Behind the robot's base, six sensor cables end at a circuit board, and one data cable leaves for the cabinet. They need a housing to IP65 that also earths the cable screens. 400 a year.

Datum: the middle of the housing's footprint on the base's shelf; y points away from the robot. The shelf has four M6 threads at ±55, ±90. The cables enter toward −y through a 50 mm grommet, 53 mm up. The board is 150 by 90 mm, centred at y 42, on six M3 standoffs at x −70, 0 and 70 and 40 mm each side of its middle. The outgoing socket faces +y, 78 mm up: 20 mm across, with four M4 screws on a 28.3 mm square. A flat 6 mm lid on 3 mm sponge rubber closes the top with four M5 screws.

A neighbour leaves 98 mm on each side in x, and there are 122 mm each way in y. A round boss on the base, 31 mm across, reaches into one corner of this space: its middle is at x 100, y −128.

The screens are earthed through the grommet, so the housing must be metal. It also needs bosses, a thick floor and a flat rim, which sheet would only give with welding. At 400 a year that points to a sand casting in A356.

The box is 190 by 230 mm and 125 mm high. Its walls are 6 mm at the rim and, with 1° of draft on both sides, about 10 mm at the floor. The floor is 10 mm, enough for the board's M3 threads.

Four corner columns take the M5 lid screws. Each ends in a 9 mm stop that stands 2 mm above the rim, so the lid always squeezes the 3 mm sponge to 2 mm, however hard it is screwed down.

Two cast pads, one outside and one inside, thicken the wall behind the socket to 14 mm for its M4 threads. The M4 x 12 screws reach 8 mm in, past the socket's 4 mm flange; with the tap's run-out and the drill's point, their holes are 11.4 mm deep. The outer pad alone would give a wall of 11 mm: the holes would break through, and water could follow the screws into the box. With both pads, 3 mm of metal stay behind the holes. Only the base, rim and outer pad are milled. The holes through the floor are sealed by a rubber sheet below. This sheet also insulates the box from the base, and the box has no earth terminal, so the screens' earth runs from the grommet through the box to the heads of the four M6 screws. Paint would break it, so plugs mask the 50 mm hole, and a 14 mm circle of the floor inside round each screw hole, while the box is painted.

CAD program (FreeCAD, mm):

```python
"""Data box."""

import FreeCAD as App
import Part
from FreeCAD import Vector
import math


def corners(long, wide):
    return [(i * long / 2, j * wide / 2) for i in (-1, 1) for j in (-1, 1)]


CENTRE = [(0, 0)]
SPONGE_THICK = 2
PITCH = {3: 0.5, 4: 0.7, 5: 0.8, 6: 1, 8: 1.25, 10: 1.5, 12: 1.75, 16: 2, 20: 2.5, 24: 3}  # ISO 261
CLEAR = {3: 3.4, 4: 4.5, 5: 5.5, 6: 6.6, 8: 9, 10: 11, 12: 13.5, 16: 17.5, 20: 22, 24: 26}  # ISO 273
BOX_WIDE, BOX_LONG, BOX_HIGH, BOX_WALL, BOX_FLOOR, BOX_ENTRY = 190, 230, 125, 6, 10, 53
BOX_FIXING = corners(110, 180)  # these screws' heads earth the box: the floor inside is masked from paint, 14 across
LID_SCREWS = corners(BOX_WIDE - 26, BOX_LONG - 26)
ENTRY_D = 50
BOX_RIM, LID_STOP = BOX_HIGH - SPONGE_THICK, 9  # a lid is screwed down on four stops that stand out of the rim; its sponge bows it by 0.1
BOX_FACE = Vector(0, BOX_LONG / 2 + 2, 78)  # the pad for the cabinet's cable
DATA_WINDOW = 20
DATA_SCREWS = corners(28.3, 28.3)
BOARD_HOLES = [(x, y) for x in (-70, 0, 70) for y in (-40, 40)]
BOARD_Y = 42  # in the data box
DRAFT = math.tan(math.radians(1))


def oblong(long, wide, radius, z, at=(0, 0)):
    """The wire of a rectangle with round corners."""
    arcs = []
    for n, (i, j) in enumerate(((1, 1), (-1, 1), (-1, -1), (1, -1))):
        centre = Vector(at[0] + i * (long / 2 - radius), at[1] + j * (wide / 2 - radius), z)
        arcs.append(Part.makeCircle(radius, centre, Vector(0, 0, 1), 90 * n, 90 * n + 90))
    edges = []
    for n, arc in enumerate(arcs):
        following = arcs[(n + 1) % 4]
        edges += [arc, Part.makeLine(arc.Vertexes[-1].Point, following.Vertexes[0].Point)]
    return Part.Wire(edges)


def slab(long, wide, radius, start, end, at=(0, 0)):
    """A rectangle drawn out from start to end along z, narrowing by the draft."""
    inset = abs(end - start) * DRAFT
    return Part.makeLoft([
        oblong(long, wide, radius, start, at),
        oblong(long - 2 * inset, wide - 2 * inset, radius - inset, end, at),
    ], True, True)


def facing(origin, angle):
    """The placement of a drilled face, turned about x; holes go down its z."""
    return App.Placement(origin, App.Rotation(Vector(1, 0, 0), angle))


def drill_size(d, depth, kind):
    """The drill for these holes, and how deep its full diameter goes."""
    if kind == "tap":
        return round(d - PITCH[d], 1), depth + 2 * PITCH[d]
    return d, depth


def point_of(d):
    """The length of a 118 degree drill's point."""
    return d / 2 / math.tan(math.radians(59))


def drill(shape, groups):
    tools = []
    for plane, spots, hole_d, hole_depth, kind in groups:
        d, depth = drill_size(hole_d, hole_depth, kind)
        points = [(0, 1), (hole_d, 1)]
        if kind == "tap":
            points += [(hole_d, -hole_depth), (d, -hole_depth)]
        points += [(d, -depth), (0, -depth - point_of(d)), (0, 1)]
        profile = Part.Face(Part.makePolygon([Vector(p[0] / 2, 0, p[1]) for p in points]))
        tool = profile.revolve(Vector(0, 0, 0), Vector(0, 0, 1), 360)
        for u, v in spots:
            placed = tool.copy()
            placed.Placement = plane * App.Placement(Vector(u, v, 0), App.Rotation())
            tools.append(placed)
    return shape.cut(tools)


def box_casting():
    body = slab(BOX_WIDE, BOX_LONG, 14, -2, BOX_HIGH + 2)

    # the outer pad, drawn with its face already milled
    low, high = 75, 75 - 108 * DRAFT
    y = BOX_LONG / 2 - 5
    pad = Part.Face(Part.makePolygon([
        Vector(-low, y, -2), Vector(low, y, -2), Vector(high, y, 106), Vector(-high, y, 106), Vector(-low, y, -2),
    ])).extrude(Vector(0, BOX_FACE.y - y, 0))
    body = body.fuse(pad).removeSplitter()

    room = slab(BOX_WIDE - 2 * BOX_WALL - 4, BOX_LONG - 2 * BOX_WALL - 4, 8, BOX_HIGH + 2, BOX_FLOOR)
    room = room.makeFillet(3, [e for e in room.Edges if abs(e.CenterOfMass.z - BOX_FLOOR) < 0.01])
    inner = [slab(46, 20, 4, 0, 106, (0, BOX_LONG / 2 - 4))]  # the inner pad, in which the data socket's threads end blind
    for x, y in LID_SCREWS:
        inner.append(Part.makeCone(12, 9, BOX_HIGH + 4, Vector(x, y, 0)))
    return body.cut(room.cut(inner))


BOX_HOLES = [
    (facing(Vector(0, 0, BOX_HIGH), 0), LID_SCREWS, 5, 14, "tap"),
    (facing(Vector(0, 0, 0), 180), BOX_FIXING, CLEAR[6], 12, "drill"),
    (facing(Vector(0, -BOX_LONG / 2, 0), 90), [(0, BOX_ENTRY)], ENTRY_D, 12, "drill"),
]
DATA_HOLES = [
    (facing(BOX_FACE, -90), CENTRE, DATA_WINDOW, 15, "drill"),
    (facing(BOX_FACE, -90), DATA_SCREWS, 4, 9, "tap"),
    (facing(Vector(0, BOARD_Y, 0), 180), BOARD_HOLES, 3, 12, "tap"),
]


def box_milled():
    box = box_casting().common(Part.makeBox(300, 300, BOX_RIM, Vector(-150, -150, 0)))
    stops = [Part.makeCylinder(LID_STOP / 2, SPONGE_THICK, Vector(x, y, BOX_RIM)) for x, y in LID_SCREWS]
    return box.fuse(stops).removeSplitter()


result = drill(box_milled(), BOX_HOLES + DATA_HOLES)
Part.show(result)
```
